- Extends a motor's shaft to the gear that drives an angle encoder.
- Datum: a shoulder on the shaft. Beyond it the shaft is 11.98 mm thick and 17 long, with a flat 0.9 mm deep on its last 10 mm.
- The motor's rear face stands still 1 mm before the datum. It has a 26 mm opening round the shaft, and three open M5 holes on a 46 mm circle.
- The gear has an 8 mm bore and is 15 mm long, starting 45 mm from the datum. Its M4 set screw sits 4.5 mm from its near end.
- The gear must run true: any wobble is read as arm movement.
- The load is small, a few newtons at a 15 mm radius, but it reverses.
- Turns up to 360°/s, in open view beside students' hands.
- Needed: 15 a year.

Running true is the whole task, so everything is turned about one axis: the outside first, then the 12 mm bore, with the piece in bored soft jaws. The bore is drilled, trued with a boring bar and only then reamed, for a reamer follows the hole it finds. Stainless 303 cuts well and can be polished, which gives hands a smooth surface with no coating.

The bore is 18 mm deep, one more than the shaft's end, so the adapter seats on the shoulder. An M5 set screw 13 mm from that face meets the middle part of the flat. The body round it is 32 mm, which gives the screw 10 mm of wall.

From there the adapter slims to a 16 mm neck. It ends in a seat of 7.98 mm for the gear, 15 mm long, with the neck's shoulder setting the gear's place. A flat 0.5 mm deep lies under the gear's screw, so a raised mark can't lock the gear on. The motor end carries a 52 mm flange. It turns 1 mm clear of the motor's face and covers the opening there and the M5 holes, which reach out to 51 mm.

The part in FreeCAD (millimetres):

```python
"""Encoder adapter."""

import FreeCAD as App
import Part
from FreeCAD import Vector

LEAD = 0.3  # lead-in chamfer of bores and shaft ends
MOTOR_V = 67.5
MOTOR_WALL = 10
CHAMBER_L = 35.5
REAR_V = MOTOR_V + 2 * MOTOR_WALL + CHAMBER_L
END_D = 12
SLIP = 0.02
ADAPTER_V, REAR_END_L, ADAPTER_SCREW_V = REAR_V + 1, 17, 137
WHEEL_V = 169
WHEEL_BORE = 8
WHEEL_HUB_L = 11
WHEEL_FACE = 4


def stepped(start, *steps, edge=LEAD):
    """Profile (diameter, z) of a row of cylinders (diameter, end), with the outer corners chamfered, but for those of small steps."""
    points, sizes = [], [0, *(d for d, _ in steps), 0]
    for k, (d, end) in enumerate(steps):
        points += [(d - 2 * edge, start), (d, start + edge)] if d > sizes[k] + 3 * edge else [(d, start)]
        points += [(d, end - edge), (d - 2 * edge, end)] if d > sizes[k + 2] + 3 * edge else [(d, end)]
        start = end
    return points


def lathe(outside):
    """A round piece about the z axis; the profile is (diameter, z) with z rising."""
    profile = [(0, outside[0][1]), *outside, (0, outside[-1][1])]
    points = [Vector(d / 2, 0, z) for d, z in profile]
    half = Part.Face(Part.makePolygon(points + [points[0]]))
    return half.revolve(Vector(0, 0, 0), Vector(0, 0, 1), 360)


ADAPTER_L, ADAPTER_NECK_Z, ADAPTER_BODY_D = WHEEL_V + WHEEL_HUB_L + WHEEL_FACE - ADAPTER_V, WHEEL_V - ADAPTER_V, 32
ADAPTER_OUTSIDE = [(51, 0), (52, 0.5), (52, 3.5), (51, 4), (46, 4), (ADAPTER_BODY_D, 10), (ADAPTER_BODY_D, 21), (ADAPTER_BODY_D - 2, 22), (20, 22),
                   *stepped(24, (16, ADAPTER_NECK_Z), (WHEEL_BORE - SLIP, ADAPTER_L))[1:]]
ADAPTER_DEPTH, WHEEL_FLAT = REAR_END_L + 1, (0.5, 1.5, 9)  # the flat's depth, start and end under the wheel

adapter = lathe(ADAPTER_OUTSIDE)

end_bore = lathe([(END_D + 2 * LEAD, 0), (END_D, LEAD), (END_D, ADAPTER_DEPTH)])
adapter = adapter.cut(end_bore)

screw_hole = Part.makeCylinder(5 / 2, ADAPTER_BODY_D / 2,
                               Vector(0, ADAPTER_BODY_D / 2, ADAPTER_SCREW_V - ADAPTER_V), Vector(0, -1, 0))
adapter = adapter.cut(screw_hole)

flat = Part.makeBox(WHEEL_BORE, WHEEL_BORE, WHEEL_FLAT[2] - WHEEL_FLAT[1],
                    Vector(-WHEEL_BORE / 2, WHEEL_BORE / 2 - WHEEL_FLAT[0], ADAPTER_NECK_Z + WHEEL_FLAT[1]))
adapter = adapter.cut(flat)

result = adapter
Part.show(result)
```
